Design the motor pinion for the small gearboxes of a household robot. It goes on a knurled steel shaft 2.3 mm thick and drives an acetal gear of module 0.6, 20 degrees, profile shift -0.3 and 4 mm face width. Depending on the gearbox, that gear has 25 teeth at 11.1 mm from the shaft or 32 teeth at 13.2 mm. Motors run at up to 9,500 rpm and give 8 mN m continuously, and about 24 mN m for a moment when a brush jams. The boxes are greased and closed, and people sit in the same room, so noise matters. Each robot has five of them, which makes 250,000 a year.

Both centre distances give the same answer: 2 x 11.1 / 0.6 − 25 and 2 x 13.2 / 0.6 − 32 are each 12 teeth. Twelve teeth at 20 degrees would be undercut at the root, and a profile shift of +0.3 just avoids that. It also balances the mating gear's -0.3, so the centres stay standard.

In a jam the tooth sees 24 / 3.6 = 6.7 N. Over 4 mm of face, with a form factor of 0.3, that is 9 MPa, so plastic will do. Acetal runs quietly in grease, and at 250,000 a year moulding costs far less than cutting metal teeth. The pinion is 4.3 mm long, a little more than the gear's face, so small errors along the shaft hardly shorten the contact. The bore is 2.24 mm and presses onto the knurl without a screw. 1.9 mm of material is left between bore and tooth roots.

A quiet gearbox needs true involute flanks. A single arc through two points of the involute and one at the root below it would be up to 0.020 mm too hollow near the base circle and 0.013 mm too full towards the tip, and at 9,500 rpm such an error is heard as a whine at 1,900 Hz. So each flank is a spline through nine points of the involute, which keeps within 0.001 mm of it, and a straight radial line leads from the base circle down to the root. The gears that the pinion drives need true involutes as well: on the one with 25 teeth, a single arc would be up to 0.007 mm too full towards the tip. This is asked of their designer.

The model, in OpenSCAD:

```openscad
// Pinion.

$fn = 96;

MODULE = 0.6;
SMALL = 12;
SHIFT = 0.3;
BACKLASH = 0.12;
FACE = 4;

function polar(r, angle) = [r * cos(angle), r * sin(angle)];

// Involute teeth, with radial flanks from the base circle down to the root; a tooth points to -x.
module gear_face(teeth, shift, angle = 20, addendum = 1, steps = 16) {
    pitch = MODULE * teeth / 2;
    base = pitch * cos(angle);
    tip = pitch + MODULE * (addendum + shift);
    root = pitch - MODULE * (1.25 - shift);

    function pressure(r) = acos(min(1, base / r));
    function involute(r) = tan(pressure(r)) * 180 / PI - pressure(r);
    function half(r) =
        (MODULE * (PI / 2 + 2 * shift * tan(angle)) - BACKLASH / 2) / (2 * pitch) * 180 / PI
        + involute(pitch) - involute(r);

    // closest together at the base circle, where the involute bends most
    flank = [root, for (k = [0:steps]) base + (tip - base) * pow(k / steps, 2)];
    last = len(flank) - 1;
    step = 360 / teeth;

    polygon([
        for (k = [0:teeth - 1], side = [-1, 1], i = [0:last])
            let (r = flank[side < 0 ? i : last - i])
                polar(r, 180 + step * k + side * half(r))
    ]);
}

module pinion() {
    difference() {
        linear_extrude(height = FACE + 0.3)
            gear_face(SMALL, SHIFT);
        cylinder(r = 1.12, h = 20, center = true);  // pressed on the motor's 2.3 shaft
    }
}

pinion();
```
